On a cylindrical lithium-ion cell, the plus cap is surrounded by the rim of the can, which is the minus pole. A flat copper strip 8.5 mm wide is welded to the cap and crosses that rim. Please design the insulation that stays on the rim if the strip's own tape is damaged.

From the centre of the plus face: the cap is 8 mm in diameter and stands 0.3 mm above the rim. The can is 18.4 mm in diameter with a 0.5 mm edge radius. The strip lies at the cap's level, and its tape takes 0.1 mm of the 0.3 mm step. The weld needs the whole cap bare.

The voltage across the insulation is 4.2 V at most. The surroundings reach 35 °C, and the cell warms by several degrees during a discharge. There are two cells in a pack, so 600,000 are needed a year.

The step from cap to rim is 0.3 mm and the tape uses 0.1, which leaves 0.2 mm. I use adhesive fish paper of that thickness. It is a tough insulator, cheap to die-cut, and sticks on before welding.

The bore is 9 mm, so a centred ring clears the 8 mm cap by 0.5 mm all round and leaves the weld area bare. The outside is 18 mm. The can's flat rim ends at 18.4 - 2 x 0.5 = 17.4 mm, so the ring covers it out to its edge and laps 0.3 mm onto the rounded edge without standing out past the can.

That leaves a web of 4.5 mm, wide enough to strip from the die and handle without tearing. The ring is plain and round, so it needs no orientation when it is placed.

The part in FreeCAD (millimetres):

```python
"""Insulating ring."""

import FreeCAD as App
import Part
from FreeCAD import Vector

RING_D = 18
RING_BORE = 9
RING_T = 0.2

ring = Part.makeCylinder(RING_D / 2, RING_T).cut(
    Part.makeCylinder(RING_BORE / 2, RING_T)
)

result = ring
Part.show(result)
```
